On each axle of a small toy car, a spacer at either end keeps the wheels off the body and limits how far the axle can slide. Take the outer face of the body's bearing lug as datum: the lug is 5 mm wide with a 2.2 mm bore that opens to 2.8 mm, a plain 2 mm steel rod runs through it, and the wheel's 5 mm hub faces it 4.6 mm away when the axle is centred. The axle must keep 0.8 mm of end play in all, with nothing for a child to adjust. Side loads are only nudges in play, and the yearly need is 800,000.

End play of 0.8 mm is 0.4 mm at each end, so the spacer is 4.6 - 0.4 = 4.2 mm long. A ring that grips the rod would also work, but a child could set it hard against the lug and stall the car. The bore is therefore 2.1 mm, loose on the 2 mm rod, and the length alone sets the play.

The outside is 5 mm across, to match the hub and cover the lug's opening. LDPE slides on other plastics without grease and costs little.

It is injection moulded on a core pin, parted at the wide end, with 1 degree of draft outside. A 0.3 mm chamfer in the wide face, which runs against the lug, helps the rod in.

CAD program (CadQuery, mm):

```python
"""Collar. The face that bears on the lug lies on z = 0."""

import cadquery as cq

DRAFT = 1  # of moulded walls, degrees; the bore has none
LEAD_IN = 0.3  # chamfer of bores and rod ends
AXLE_L = 67
END_PLAY = 0.8  # of each axle between its collars: room for the lengths' scatter and the sun's heat
COLLAR_D = 5
COLLAR_BORE = 2.1  # a loose spacer between hub and lug, so that it can't be set to pinch the lug
LUG_Y = 21  # the lug's outer face, from the car's middle
FACE_Z = 8.8  # the wheel's outer face, from its open rim
FACE_T = 1.5
FLOOR_Z = FACE_Z - FACE_T  # bottom of the wheel's bore, from its open rim
HUB_PROUD = 0.6  # of the wheel's hub, beyond its open rim
RIM_Y = AXLE_L / 2 - FLOOR_Z  # the rod bottoms in both hubs
COLLAR_Y = LUG_Y + END_PLAY / 2
COLLAR_L = RIM_Y - HUB_PROUD - COLLAR_Y  # it reaches the hub, so that rod, hubs and collars set the end play by their lengths

collar = (
    cq.Workplane("XY")
    .circle(COLLAR_D / 2)
    .extrude(COLLAR_L, taper=DRAFT)
    .faces("<Z")
    .workplane()
    .cskHole(COLLAR_BORE, COLLAR_BORE + 2 * LEAD_IN, 90)
)

result = collar
```
